Garden shears are kept shut by a swinging part on one handle that catches the tip of the other. Origin: its rivet's centre; x forward, y away from the other handle. Sizes in mm.

- It turns on a 4 mm shoulder, 2.3 long, behind a lug.
- The other handle's tip has a toe whose outer face lies at y = −22.7 and whose front end is at x = −1.2, with a notch 1 deep ahead of it. The tip's middle is 0.3 behind the lug's back face.
- A return spring pushes the tip outward with 2.3 N. A full squeeze moves it 1.2 inward. Only that may release it.
- A leaf spring bears on the part from the +y side with about 13 N, 7 from the centre when latched. It can lift 1.6.
- It must stay put both latched and swung back about 86°, and move with under 10 N of thumb force.
- Wet, gritty use; 10,000 a year.

The toe is caught by a hook whose seat lies at y = −22.7, with a barb 0.7 mm high in front of it. The 1.2 mm squeeze lifts the toe over the barb with 0.5 mm to spare; without the squeeze the lever can't swing.

The heel works as a cam. One flat lies 7 mm from the rivet, under the leaf, and holds the lever latched. The heel's rounded corner reaches about 8.1 mm, so it lifts the leaf by 1.1 mm of the 1.6 available. Then the leaf drops onto the lever's back edge, 4 mm out, and parks it.

Such an outline suits stamping. The lever is 2 mm DC01 sheet, with 0.3 mm of end play on the shoulder and a 4.2 mm hole. A crank of 1.1 mm brings the hook in line with the middle of the handle's tip. The soft sheet bends easily; case hardening then protects heel and hook from wear, and the lever is blackened.

CAD program (CadQuery, mm):

```python
"""Latch lever."""

import math

import cadquery as cq

LEVER_T = 2
LEVER_HOLE = 4.2
HEEL = [(-3.9, -2.2), (-4.2, 7.3), (3.4, 6.6), (4.4, 2), (3.8, -1.4)]  # the leaf snaps over its rear corner
LEVER_FRONT = [(2.3, -9.3), (0.4, -14.1), (-1.6, -17.7), (-3.25, -20.9)]
HOOK = [(-3.1, -22.7), (-0.7, -22.7), (-0.7, -22), (2.8, -22.8)]  # seat, barb and lead-in, in the handle's shadow
LEVER_BACK = [(0.8, -24.4), (-2, -25.1), (-5, -24.5), (-7.7, -21), (-6.2, -17), (-4.9, -12.7), (-4.2, -7.7)]
HEEL_R, NOSE_R, HOOK_R = 0.6, 0.3, 0.2
CRANK_AT, CRANK_SLANT, CRANK_FLAT = 11, -12, 2.1
CRANK_ANGLE, CRANK_R = 22, 1


def bend(radius):
    """The step in x and y along an arc that turns by the crank's angle."""
    angle = math.radians(CRANK_ANGLE)
    return radius * math.sin(angle), radius * (1 - math.cos(angle))


def bent_strip(plane, runs, radius, thickness):
    """A strip seen on edge: straight runs with bends between them, its lower side leaving the origin along +x."""
    first, flat, last = runs
    return (
        cq.Workplane(plane)
        .hLine(first)
        .tangentArcPoint(bend(radius + thickness))
        .polarLine(flat, CRANK_ANGLE)
        .tangentArcPoint(bend(radius))
        .hLine(last)
        .vLine(thickness)
        .hLine(-last)
        .tangentArcPoint(bend(-radius - thickness))
        .polarLine(-flat, CRANK_ANGLE)
        .tangentArcPoint(bend(-radius))
        .hLine(-first)
        .close()
    )


def lever_blank():
    """The lever's outline as a thick block about the XY plane, its upright edges rounded."""
    blank = (
        cq.Workplane("XY", origin=(0, 0, -2 * LEVER_T))
        .polyline(HEEL)
        .spline(LEVER_FRONT, includeCurrent=True)
        .polyline(HOOK, includeCurrent=True)
        .spline([*LEVER_BACK, HEEL[0]], includeCurrent=True)
        .wire()
        .extrude(4 * LEVER_T)
    )
    for corners, radius in ((HEEL[1:-1], HEEL_R), (HOOK[:-1], HOOK_R), (HOOK[-1:], NOSE_R)):
        for x, y in corners:
            blank = blank.edges(cq.selectors.NearestToPointSelector((x, y, 0))).fillet(radius)
    return blank


slant = math.radians(CRANK_SLANT)
along = cq.Vector(math.sin(slant), -math.cos(slant), 0)
side_plane = cq.Plane(origin=along * -CRANK_AT, xDir=along, normal=along.cross(cq.Vector(0, 0, 1)))
side = bent_strip(side_plane, (2 * CRANK_AT, CRANK_FLAT, 15), CRANK_R, LEVER_T).extrude(10, both=True)

lever = (
    lever_blank()
    .intersect(side)
    .cut(cq.Workplane("XY").circle(LEVER_HOLE / 2).extrude(2 * LEVER_T, both=True))
)

result = lever
```
